Design the removable top of a furnace lid. Under it lie the heater's live terminals, and the warm air that cools the lid leaves through it. Sizes are in mm from the lid's middle, x along its width.

- The lid is 350 × 285 outside. An inward flange, 18 wide, runs round its top, with M4 nuts at x = -140, 0 and 140, y = ±131.5.
- A heat shield of 310 × 190 hangs below this part on M4 posts at x = ±135, y = ±65. Air comes up past its long edges.
- The fan gives 48 m³/h in free air.
- Fingers must not get in, and the outside should stay under 70 °C.
- The lid is lifted by one hand with under 50 N, so weight counts.
- A service engineer takes it off to reach the terminals.
- 300 furnaces a year have one each.

Weight comes first, since this sheet is lifted with every opening. I use 1 mm DC01 instead of the lid's 1.5 mm, which saves about 0.35 kg. It can be thin because it lies on a flange all round and is held by six screws.

The plate measures 342 × 277 mm, set in by 4 mm from the lid's outside, and still overlaps the flange by 14 mm. It is laser cut flat and powder coated. Paint alone would part it from the earthed lid, and live terminals lie below, so each of the six screws has a toothed washer under its head that bites through to the steel.

Air leaves through two fields of 21 slots, centred 90 mm in front of and behind the middle, close to the shield's edges at 95 mm. Each slot is 30.5 × 4 mm, too narrow for a finger. Together they open about 4,980 mm², so the fan's full free-air flow would leave at 0.0133 / 0.00498 = 2.7 m/s.

Four 7.1 mm holes take pressed standoffs for the shield. Cover and shield then come off as one piece, and the terminals lie open after six screws.

The part in CadQuery (millimetres):

```python
"""Top cover."""

import cadquery as cq

SIDES = (-1, 1)
CLEAR = {3: 3.4, 4: 4.5, 5: 5.5}
STANDOFF = {3: 4.2, 4: 7.1}
WIDTH = 350
DEPTH = 285
THIN = 1
TOP_COVER_IN = 4
TOP_COVER_R = 3
TOP_SCREW_X = (-140, 0, 140)
TOP_SCREW_IN = 11
TOP_VENT_Y, TOP_VENT_PITCH, TOP_VENT_ROWS = 90, 11, 3
SHIELD_SCREW_X = 135
SHIELD_SCREW_Y = 65
VENT_L = 30.5
VENT_W = 4
VENT_PITCH = 42.5
VENT_COUNT = 7
TOP_COVER_HOLES = [(x, s * (DEPTH / 2 - TOP_SCREW_IN)) for x in TOP_SCREW_X for s in SIDES]
SHIELD_HOLES = [(sx * SHIELD_SCREW_X, sy * SHIELD_SCREW_Y) for sx in SIDES for sy in SIDES]


part = (
    cq.Workplane("XY")
    .box(WIDTH - 2 * TOP_COVER_IN, DEPTH - 2 * TOP_COVER_IN, THIN, centered=(True, True, False))
    .edges("|Z")
    .fillet(TOP_COVER_R)
)

for s in SIDES:
    vents = (
        cq.Workplane("XY")
        .center(0, s * TOP_VENT_Y)
        .rarray(VENT_PITCH, TOP_VENT_PITCH, VENT_COUNT, TOP_VENT_ROWS)
        .slot2D(VENT_L, VENT_W)
        .extrude(THIN)
    )
    part = part.cut(vents)

result = (
    part.faces(">Z")
    .workplane(origin=(0, 0, 0))
    .pushPoints(TOP_COVER_HOLES)
    .hole(CLEAR[4])
    .faces(">Z")
    .workplane(origin=(0, 0, 0))
    .pushPoints(SHIELD_HOLES)
    .hole(STANDOFF[4])
)
```
